- Keeps a food tub in its place on top of a cooking machine. There are four in a row, 138 mm apart, so 1,200 are needed a year.
- Datum: the tub's middle, on the flat 1.5 mm steel rack to which the clip is joined for good.
- Tub: foot 130 mm across the row and 104 along it; 182 × 124 over its rim, 83 higher. Full, it weighs about 1.4 kg.
- It must hold the foot along the row. Across the row the tub stays free, so that it can also be slid out.
- Cooks drop tubs in quickly, without looking.
- Bare hands wipe round it; steam and fat settle on it.

Dropping a tub in without looking calls for a funnel, so the clip is a shallow channel with its two sides leaning outward. Between the bends the flat floor is 104.8 wide, which gives the 104 mm foot about 0.4 play on each side; pushed further, it rides up the bends' inside radius. At the top, 14 mm up, the mouth has opened to about 116.

It is folded from 1.5 mm 304 with two bends, and has no end walls. That leaves the tub free across the row, and lets water and crumbs be wiped out. The price is that only friction holds the tub that way.

The clip is 96 long, so most of the 130 mm foot stands on it. Its flat floor lies on the rack and can be spot-welded, which leaves no screw heads under the tub. Spot welds alone leave a gap under the floor, though, where fat and water creep in and no cloth reaches. So a bead of food-grade silicone runs all round the floor's edge after welding. At the two ends, which the tub's foot overhangs, it stays below the floor's top, 1.5 up, so that the tub still stands flat. At its widest the clip measures 119, so 19 mm stay open between neighbours for a cloth. Small enough to tumble, it loses its sharp edges that way. But tumbling would leave square upper corners pointed where bare hands wipe, so all four are rounded to a radius of 5 in the blank.

The part in CadQuery (millimetres):

```python
"""Tub clip. Its floor is spot-welded to the rack, then sealed all round with food-grade silicone."""

import math

import cadquery as cq

SHEET = 1.5
TUB_FOOT = (130, 104)

half = TUB_FOOT[1] / 2 + 2.5
slant = math.hypot(5, 14)
run, rise = 5 / slant, 14 / slant  # the direction of the raised sides

# The inside radius is one thickness.
radius = SHEET
outer = radius + SHEET
bend = half - outer * rise / (1 + run)  # where the flat floor ends
outer_end = (bend + outer * rise, outer - outer * run)
inner_end = (bend + radius * rise, outer - radius * run)
tip = (half + 5 - SHEET * rise, 14 + SHEET * run)

clip = (
    cq.Workplane("YZ", origin=(-48, 0, 0))
    .moveTo(-bend, 0)
    .lineTo(bend, 0)
    .tangentArcPoint(outer_end, relative=False)
    .lineTo(half + 5, 14)
    .lineTo(*tip)
    .lineTo(*inner_end)
    .tangentArcPoint((bend, SHEET), relative=False)
    .lineTo(-bend, SHEET)
    .tangentArcPoint((-inner_end[0], inner_end[1]), relative=False)
    .lineTo(-tip[0], tip[1])
    .lineTo(-half - 5, 14)
    .lineTo(-outer_end[0], outer_end[1])
    .tangentArcPoint((-bend, 0), relative=False)
    .close()
    .extrude(96)
)

# the four upper corners, where hands wipe; cut in the blank
clip = clip.edges().filter(lambda edge: abs(edge.Length() - SHEET) < 0.01).fillet(5)

result = clip
```
